- Fixed pin on which a walking toy's leg slides and swings. It also ties the lower frame to the gearbox.
- Datum: the seat in the frame's face; inward is positive.
- Frame: seat 6.2 mm wide and 1.5 mm deep, then a hole of at least 4.7 mm to +5.5 mm.
- Gearbox wall behind it: 4 mm hole, back face at +9.9 mm.
- Leg: rails 5.2 mm thick, between −8.4 and −13.6 mm, beside a 4 mm slot. A 5.0 mm keyhole lets the leg on and off. The leg's outer face is at −15.4 mm.
- The pin must keep the leg upright and take 6 N sideways from a jammed leg.
- A child pushes it in and pulls it out without tools.
- Four per toy: 800,000 a year.

One piece does two jobs: a bearing for the leg outside and a removable fastener inside. It is acetal (see Strength), moulded lying in the parting with its slits upright, so no side core is needed.

**Leg end.** A 3.8 mm neck runs in the slot between a 5.8 mm collar and a 4.9 mm head. They stand 5.6 mm apart, leaving the rails 0.4 mm play, so the leg stays upright. The head passes the 5.0 mm keyhole and ends flush with the leg.

**Fixing end.** A 4.6 mm journal fills the frame's hole, then a 3.9 mm shank enters the gearbox wall. Its split tip has a 4.6 mm barb, which also clears the frame's hole. A 10 mm slit keeps the prongs' strain near 1% as they close by 0.3 mm each. The barb's back slopes at 45°, so a firm pull frees it.

**Strength.** 6 N × 11 mm = 66 N mm at the seat; on the solid 4.6 mm journal that is 7 MPa. But the slit starts 1.4 mm further in, and nothing keeps the pin from turning. With the slit's plane square to the push, the gearbox wall bears on one prong alone: 66 / 9.9 = 6.7 N, and 6.7 N × 8.5 mm = 57 N mm at the slit's root. The prong is 1.7 mm thick there, with a section modulus of 1.13 mm³, so it sees up to 50 MPa. ABS yields at about 40 MPa and could fail under the 6 N. The pin is therefore acetal, which yields at about 65 MPa, 1.3 times what the prong sees. Acetal shrinks by about 2%, so the mould is cut larger by that much; the model below has the finished sizes.

The part in CadQuery (millimetres):

```python
"""Guide pin, in acetal. The leg slides between its collar and its head, and so stays upright. Sizes are the finished ones; the mould adds the shrinkage."""

import cadquery as cq

EDGE = 0.6  # radius of edges that are handled
LEAD = 0.3  # lead-in of pegs and bores
THICK = 7  # frames, brackets, arches and legs
BORE = 4
SNUG = 0.1  # play of a snapped pin
PLAY = 0.2  # play of a running pin
BARB, BARB_L, BARB_W, SLIT = 4.6, 1.5, 1.8, 1.2  # a pin is as thick as its barb where it passes through another piece
PRONG_L = 10
HEAD_D = 6
SIDE_X = 26.5
SIDE_RIM = 4.4
DISC_X = SIDE_X + THICK + 0.5
DISC_T = 6
FRAME_SEAT_H = 1.5
LEG_X = DISC_X + DISC_T + 0.4
LEG_SINKS = (1.8, 2.8)  # depth from the face and from the back
GUIDE_COLLAR = 5.8
GUIDE_HEAD = 4.9
HEAD_SLIT_L = 2.5


def split_tip(body, grip, slit, hole=BORE, crest=BARB, play=SNUG, width=SLIT):
    """A pin along x: the profile body, a shank up to grip, and a barb on two springy prongs. The barb's back slopes at 45 degrees, so that a firm pull frees it."""
    tip, shank = grip + BARB_L, (hole - play) / 2
    start, radius = body[-1]
    peak = grip + SNUG + crest / 2 - shank
    profile = [
        *body,
        (start + radius - shank, shank),
        (grip + SNUG, shank),
        (peak, crest / 2),
        (peak + SNUG, crest / 2),
        (tip, hole / 2 - LEAD),
        (tip, 0),
    ]
    pin = cq.Workplane("XY").polyline(profile).close().revolve(360, (0, 0, 0), (1, 0, 0))
    # the slit has a round end and runs out past the tip
    pin = pin.cut(
        cq.Workplane("XY")
        .center(tip - slit / 2 + 0.75 * width, 0)
        .slot2D(slit + 1.5 * width, width)
        .extrude(HEAD_D, both=True)
    )
    # flats let the closed barb through the hole
    for way in (-1, 1):
        flat = cq.Workplane("XY").box(BARB_L, 2 * crest, crest - BARB_W / 2)
        pin = pin.cut(flat.translate((grip + BARB_L / 2, 0, way * (crest + BARB_W / 2) / 2)))
    return pin


def round_head(d, length):
    return [(-length, 0), (-length, d / 2 - LEAD), (LEAD - length, d / 2), (0, d / 2)]


def journal(d, length):
    """From under a pin's head to the step down to its shank."""
    return [(0, d / 2), (length - EDGE, d / 2)]


seat = SIDE_X + THICK - FRAME_SEAT_H
collar, end, runs = seat - LEG_X + PLAY, seat - LEG_X - THICK, (BORE - PLAY) / 2
under = end + LEG_SINKS[0] - PLAY
head = [(under + x, r) for x, r in round_head(GUIDE_HEAD, under - end)] + [
    (under, runs),
    (collar, runs),
    (collar, GUIDE_COLLAR / 2),
    (0, GUIDE_COLLAR / 2),
]
pin = split_tip([*head, *journal(BARB, seat - SIDE_X + PLAY)], seat - SIDE_X + SIDE_RIM, PRONG_L)
head_slit = cq.Workplane("XY").box(2 * HEAD_SLIT_L, SLIT, 2 * HEAD_D).translate((end, 0, 0))

result = pin.cut(head_slit)
```
